Close the open end of a 63 mm air cylinder in a gripper's aluminium block, and give the piston its stop.

Heights run outward from the stop face. The hole is 64 mm across up to 4.1, opens at 15° a side to 65 mm at 6, and has the groove for a 65 x 2.5 DIN 472 circlip from there on. The seated circlip's lugs reach in to a radius of 26 mm and need room to close.

The piston's rubber pad lands between 24 and 40 mm across. In its middle a 16 mm screw head stands out, and can reach 8 mm past the stop face when the pad is squeezed flat. The block's end face is bowed; over the middle 45 mm of the hole it is at least 11.6 away, and nothing should stick out.

Pressure is up to 8 bar, and the piston can push with 2,242 N. 800 a year, 5 to 60 °C.

At 8 bar the air pushes with 0.8 x 3,217 mm² = 2,574 N, which is light for this circlip. A plain turned disc of 6061-T6, clear anodised, is enough. Spigot, cone and O-ring groove are turned in one chucking.

The spigot is 63.9 mm and carries a 60 x 2 O-ring in a groove of 60.7 root diameter, which squeezes the ring by about 17 per cent. Behind it the rim widens as a 15° cone, and the hole's ramp keeps the cap from sliding in, without a separate shoulder. The rim ends level with the circlip, which holds it from outside. Air and piston both push the cap outward, so it is the circlip that fixes the stop face. The spigot's 0.1 mm of play leaves the cone 0.05 / tan 15° = 0.19 mm short of the ramp along the axis, and a push takes up the circlip's 0.15 mm of play in its 2.65 mm groove; an unloaded cap can slip in by both, 0.34 mm, and the next push brings it back.

A hollow 20 across and 8.5 deep takes the piston's screw head. To keep metal over it, a 45 mm boss rises 5.5 beyond the rim, to 11.5 in all. That leaves 3 mm over the hollow, stressed to only about 11 MPa. The boss also leaves 3.5 mm inside the lugs for closing the circlip. Pushed out by the circlip's play, its top stands at 11.65 and still does not stick out: the 1 mm chamfer ends the flat at 43 mm across, where the bowed end face is 11.8 away.

The part in build123d (millimetres):

```python
"""Cylinder cap. Origin in the face that stops the piston, z outward; its cone meets the hole's ramp if the cap slides in."""

from math import radians, tan
from build123d import *

EDGE_BREAK = 0.3
MOUTH = 65
CAP_SEAT_D = 64
RAMP_ANGLE = 15
BOSS_D = 45
BOSS_H = 5.5
BOSS_CHAMFER = 1
CAP_RIM, CAP_PLAY = 6, 0.1
CAP_HOLLOW_D, CAP_HOLLOW = 20, 8.5  # room for the piston screw
CAP_GROOVE_D, CAP_GROOVE_W, CAP_GROOVE_AT = 60.7, 2.7, 1.2
CAP_RAMP_L = (MOUTH - CAP_SEAT_D) / 2 / tan(radians(RAMP_ANGLE))
CAP_D = MOUTH - CAP_PLAY - 2 * EDGE_BREAK * tan(radians(RAMP_ANGLE))


def half_section(points):
    """A turned outline, given as (radius, z)."""
    with BuildSketch(Plane.XZ) as section:
        Polygon(*points, align=None)
    return section.sketch


def groove(outer_d, root_d, at, width):
    return [(outer_d / 2, at), (root_d / 2, at), (root_d / 2, at + width), (outer_d / 2, at + width)]


spigot, rim, boss, top = (CAP_SEAT_D - CAP_PLAY) / 2, CAP_D / 2, BOSS_D / 2, CAP_RIM + BOSS_H
outline = [(CAP_HOLLOW_D / 2, 0), (spigot - EDGE_BREAK, 0), (spigot, EDGE_BREAK), *groove(2 * spigot, CAP_GROOVE_D, CAP_GROOVE_AT, CAP_GROOVE_W),
           (spigot, CAP_RIM - CAP_RAMP_L), (rim, CAP_RIM - EDGE_BREAK), (rim, CAP_RIM), (boss, CAP_RIM), (boss, top - BOSS_CHAMFER), (boss - BOSS_CHAMFER, top),
           (0, top), (0, CAP_HOLLOW), (CAP_HOLLOW_D / 2, CAP_HOLLOW)]
with BuildPart() as cap:
    revolve(half_section(outline), Axis.Z)

result = cap.part
```
